The upper nose shell of our vehicle needs something to screw to at its front end. Behind it lies a flat deck, whose top is level with the hull's axis. Design the piece between them; we need 12 a year.

Measure from the nose tip. The deck starts at 42 mm and has M6 threads at 72 mm, 45 mm each side of centre. At deck level the shell's outside is a quarter ellipse in plan, 480 long and 232.5 wide. The shell is 5 mm thick and leans inward as it rises, by just under 1 mm in the first 15 mm. Its two M5 screws come in square to its surface, 67 mm behind the tip and 9 mm above the deck. A sonar case starts at 122 mm.

Everything is flooded with sea water. At 6 knots each screw may see 210 N.

The screws arrive 9 mm above the deck, so a plate lying flat on it can take them in its edge. I use 15 mm aluminium 6061, which leaves metal above and below an M5 thread, and 13 mm of thread depth is ample for 210 N.

The plate is laser-cut to the shell's curve and then drilled. A laser leaves a straight edge, while the shell leans inward. The outline is therefore set 1.2 mm inside the shell's inner face at deck level, and the top edge still clears without any bevel.

It runs from 42 mm, level with the deck's front edge, to 97 mm behind the tip. That leaves 25 mm to the sonar. Two M6 screws go down through it into the deck. Anodising protects its faces from the sea. In the M5 threads the screws rub it through, and their stainless steel would eat the aluminium there, so they go in with a thread locker that also keeps the sea out.

CAD program (FreeCAD, mm):

```python
"""Nose block. Y runs aft and is 28 at the nose tip; Z runs up from the deck's top."""

import math
import FreeCAD as App
import Part
from FreeCAD import Vector

hull_r = 232.5
skin = 5
nose_tip = 28
nose_end = 745
nose_run = {"side": 480, "top": 540, "bottom": 420}  # lengths over which the nose grows to the full radius
cheek_peak, cheek_end, cheek = 430, 720, {"top": 0.24, "bottom": 0.3}  # the section swells toward a square
deck_thick = 15
block_end = 125
PITCH = {3: 0.5, 4: 0.7, 5: 0.8, 6: 1, 8: 1.25, 10: 1.5, 12: 1.75, 16: 2}
CLEAR = {3: 3.4, 4: 4.5, 5: 5.5, 6: 6.6, 8: 9, 10: 11, 12: 13.5}


def sin(degrees):
    return math.sin(math.radians(degrees))


def cos(degrees):
    return math.cos(math.radians(degrees))


def both(bearings):
    return [way * a for a in bearings for way in (1, -1)]


def lifted(places, height):
    return [(point + normal * height, normal) for point, normal in places]


def plain(places, d, depth):
    """Cutters that run down the normal of each place, from 1 above it."""
    return [Part.makeCylinder(d / 2, depth + 1, point - normal * depth, normal) for point, normal in places]


def clear(places, m, depth):
    return plain(places, CLEAR[m], depth)


def tapped(places, m, depth):
    pitch = PITCH[m]
    return plain(places, m, depth) + plain(places, round(m - pitch + 0.001, 1), depth + 3 * pitch)


def nose_point(y, bearing):
    half = "top" if cos(bearing) >= 0 else "bottom"
    wide, high = (hull_r * math.sqrt(1 - (1 - min((y - nose_tip) / nose_run[k], 1)) ** 2) for k in ("side", half))
    swell = sin(90 * (y - nose_tip) / (cheek_peak - nose_tip)) if y < cheek_peak else cos(90 * min((y - cheek_peak) / (cheek_end - cheek_peak), 1))
    full = 1 + (2 ** (0.5 - 1 / (2 + cheek[half] * swell ** 2)) - 1) * sin(2 * bearing) ** 2
    return Vector(wide * full * sin(bearing), y, high * full * cos(bearing))


def on_surface(surface, y, bearing, inset=0):
    """The point that lies inset under the surface, and the normal there."""
    along = surface(y + 0.01, bearing) - surface(y - 0.01, bearing)
    around = surface(y, bearing + 0.01) - surface(y, bearing - 0.01)
    along.normalize()
    around.normalize()
    normal = around.cross(along)
    normal.normalize()
    return surface(y, bearing) - normal * inset, normal


def nose_plan(inset):
    """The nose's plan at the axis' height, inset."""
    port = [on_surface(nose_point, nose_tip + nose_run["side"] * (1 - cos(a)), 90, inset)[0] for a in range(5, 91, 5)]
    points = [Vector(-p.x, p.y, 0) for p in port[::-1]] + [Vector(0, nose_tip + inset, 0)] + [Vector(p.x, p.y, 0) for p in port]
    bow = Part.BSplineCurve()
    bow.interpolate(Points=points, InitialTangent=Vector(0, -1, 0), FinalTangent=Vector(0, 1, 0))
    aft = Part.makePolygon([
        points[-1],
        Vector(hull_r - inset, nose_end + 1, 0),
        Vector(inset - hull_r, nose_end + 1, 0),
        points[0],
    ])
    return Part.Face(Part.Wire([bow.toShape()] + aft.Edges))


def bearing_at(y, z):
    """The bearing at which the nose's section at y has the height z."""
    low, high = 0, 180
    for _ in range(30):
        middle = (low + high) / 2
        low, high = (middle, high) if nose_point(y, middle).z > z else (low, middle)
    return low


def nose_screws_at_height(ys, z):
    return [on_surface(nose_point, y, a) for y in ys for a in both([bearing_at(y, z)])]


block_screws = nose_screws_at_height((95,), 9)
deck_start = 70
block_inset = skin + 1.2
block_bolts = [(Vector(x, 100, deck_thick), Vector(0, 0, 1)) for x in both([45])]


def into_edge(screws):
    return tapped(lifted(screws, -skin), 5, 13)


block_holes = into_edge(block_screws) + clear(block_bolts, 6, deck_thick + 1)


def make_nose_block():
    block = nose_plan(block_inset).extrude(Vector(0, 0, deck_thick))
    stations = Part.makeBox(3 * hull_r, block_end - deck_start, deck_thick + 2, Vector(-1.5 * hull_r, deck_start, -1))
    block = block.common(stations)
    for hole in block_holes:
        block = block.cut(hole)
    return block


result = make_nose_block()
Part.show(result)
```
